Where a boat model's outrigger arm swings ±15° in the deck's side, the gap below it must never exceed 4 mm. Datum is the middle of the hinge: x outboard, y along it, z up. The 1.2 mm side sheet has its inner face at x 9.8 and an opening from y -94 to 94, with its lower edge at z -48 and 25 mm lower corners. Inboard of the sheet, the floor of the arm's bay lies level with that edge. The arm's root flange is a 184 × 52 mm oblong with round ends, 3 mm thick and centred at z -16, with its outboard face at x 7. There the arm starts: two 50 mm tubes, 132 mm apart, with a 1 mm skin over and under them that ends above and below their axes. Inboard of the flange a fork and a rod's eye at y 38 reach down to z -41, and a stop horn meets a 6 mm thick fixed block at y -18. The arm may be knocked by hand, outdoors and wet. Four a year.

A flat filler would open and close its gap as the arm swings. A face turned about the hinge cannot, so the outside is part of a cylinder of 46.5 mm radius. It passes the side sheet's edge at 2.5 mm and the floor at 1.5 mm, and the guard's ends stay 1.5 mm short of the opening's ends.

It spans x -5 to 16. With the float fully up, the sheet's edge still faces the cylinder; with it down, the edge has passed on to the arm's own underside, 1.5 mm away. At the opening's lower corners, though, it then faces the tubes' bare sides. With the float about 14° down it lies up to 29.2 mm from a tube's axis, which less the tube's 25 mm radius leaves a gap of 4.2 mm: the part as drawn misses the 4 mm there. The guard must run on round those bare sides from x 16 to 24, as a lip 0.8 mm thick on 0.2 mm of adhesive, flush with the skin. The gap then stays under 3.6 mm.

Inboard of the flange only a lip remains, 3 mm thick between the round ends. It hooks behind the flange at those ends alone, by up to 3.4 mm, and clears the fork by 2.5 mm. The rod's eye tilts against the arm, and comes within 1.4 mm of the lip with the float fully down. A notch 8 mm wide lets the stop horn and its block through. The seat is 0.2 mm oversize for adhesive at the flange and the lower skin, which hold the guard; round the tubes' sides it stands 1.2 mm off.

Curved outside, oblong inside and notched, it suits powder-printed nylon, with no tool for four pieces a year. Sealing and paint close its pores.

The part in build123d (millimetres):

```python
"""Lower root guard. Turned about the hinge, which is its origin, so that its gap to the side sheet neither takes a finger nor closes. It hooks behind the flange's round ends."""

from math import radians, sin, tan
from build123d import *

PLATE = 3
BOND_LINE = 0.2
ARM_Y = 1577
ARM_Z = 285
ARM_D = 50
ARM_SPREAD = 132
ARM_SKIN = 1
ROOT_X = 103
HINGE_X = 96
HINGE_Z = 301
BAY_HALF = 100
ROOT_BAR = 14
ROOT_HALF = 98.5
ROOT_FILLET = 3.5
ARM_OPENING = (1483, 253, 316)  # aft end, bottom and top; the arm clears it by a millimetre at its stops
GUARD_GAP = 1.5  # from the guard's ends to the opening's ends, and from the cylinder to the floor
LOWER_GUARD_XS = (-5, 16)
LOWER_GUARD_TOP = -25
STOP_Y = -18
STOP_T = 6
CUT, TRIM = Mode.SUBTRACT, Mode.INTERSECT


def station(y):
    """The plane across the ship at y; it has x and z as its axes and faces aft."""
    return Plane.XZ.offset(-y)


def rounded(points, radii):
    """The edges of a polyline whose inner corners have these radii."""
    points, edges = [Vector(*p) for p in points], []
    start = points[0]
    for before, corner, after, radius in zip(points, points[1:], points[2:], radii):
        back, on = (before - corner).normalized(), (after - corner).normalized()
        if back.dot(on) < -0.999999:
            continue
        half = radians(back.get_angle(on)) / 2
        first, last = (corner + way * (radius / tan(half)) for way in (back, on))
        if (first - start).length > 1e-6:
            edges.append(Edge.make_line(start, first))
        if radius:
            middle = corner + (back + on).normalized() * (radius / sin(half) - radius)
            edges.append(Edge.make_three_point_arc(first, middle, last))
        start = last
    return edges + [Edge.make_line(start, points[-1])]


def outline(points, radii=()):
    """A face within the points; radii round the corners from the second point on."""
    face = Face(Wire(rounded([*points, points[0]], [*radii, *[0] * len(points)])))
    return face if face.normal_at().Z > 0 else -face


def root_face():
    """The root flange's outboard face, from the hinge."""
    return Plane.YZ.offset(ROOT_X - HINGE_X)


def root_outline():
    """The flange's oblong, and the hinge bar that stands out at both ends of it."""
    with BuildSketch() as plate:
        with Locations((0, ARM_Z - HINGE_Z)):
            SlotCenterToCenter(ARM_SPREAD, ARM_D + 2 * ARM_SKIN)
        Rectangle(2 * ROOT_HALF, ROOT_BAR)
        fillet([v for v in plate.vertices() if abs(abs(v.Y) - ROOT_BAR / 2) < 1e-6 and abs(v.X) < ROOT_HALF - 1], ROOT_FILLET)
    return plate.sketch


def arm_seat():
    """What the guard leaves free: the root flange, and its oblong carried on outboard for the arm, with a bond line all round."""
    with BuildPart() as seat:
        with BuildSketch(root_face().offset(BOND_LINE)):
            add(root_outline())
            offset(amount=BOND_LINE)
        extrude(amount=-PLATE - 2 * BOND_LINE)
        with BuildSketch(root_face().offset(BOND_LINE)):
            with Locations((0, ARM_Z - HINGE_Z)):
                SlotCenterToCenter(ARM_SPREAD, ARM_D + 2 * (ARM_SKIN + BOND_LINE))
        extrude(amount=ARM_D)
        Box(*[size + 2 * BOND_LINE for size in (ROOT_BAR, 2 * ROOT_HALF, ROOT_BAR)])
    return seat.part


radius, half = HINGE_Z - ARM_OPENING[1] - GUARD_GAP, ARM_Y - ARM_OPENING[0] - GUARD_GAP
(inboard, outboard), corner = LOWER_GUARD_XS, ARM_D / 2 - GUARD_GAP
plate, under = ROOT_X - PLATE - HINGE_X, ARM_Z - ARM_D / 2 - ARM_SKIN - HINGE_Z
with BuildPart() as guard:
    with BuildSketch():
        add(outline([(0, -half), (radius, -half), (radius, half), (0, half)], [corner, corner]))
    revolve(axis=Axis.Y, revolution_arc=180)
    with Locations((inboard, 0, LOWER_GUARD_TOP)):
        Box(outboard - inboard, 2 * BAY_HALF, radius, align=(Align.MIN, Align.CENTER, Align.MAX), mode=TRIM)
    add(arm_seat(), mode=CUT)
    with BuildSketch(root_face().offset(-PLATE)):  # room for the fork and the rod's eye
        with Locations((0, ARM_Z - HINGE_Z)):
            SlotCenterToCenter(ARM_SPREAD - 10, ARM_D + 2 * (ARM_SKIN + GUARD_GAP))
    extrude(amount=-ROOT_BAR, mode=CUT)
    with BuildSketch(station(STOP_Y)):  # a notch for the stop horn's heel and its block; its floor follows the horn
        add(outline([(plate, under), (plate - 5, under - 3), (plate - 5, -radius), (inboard, -radius), (inboard, under)]))
    extrude(amount=STOP_T / 2 + 1, both=True, mode=CUT)

result = guard.part
```
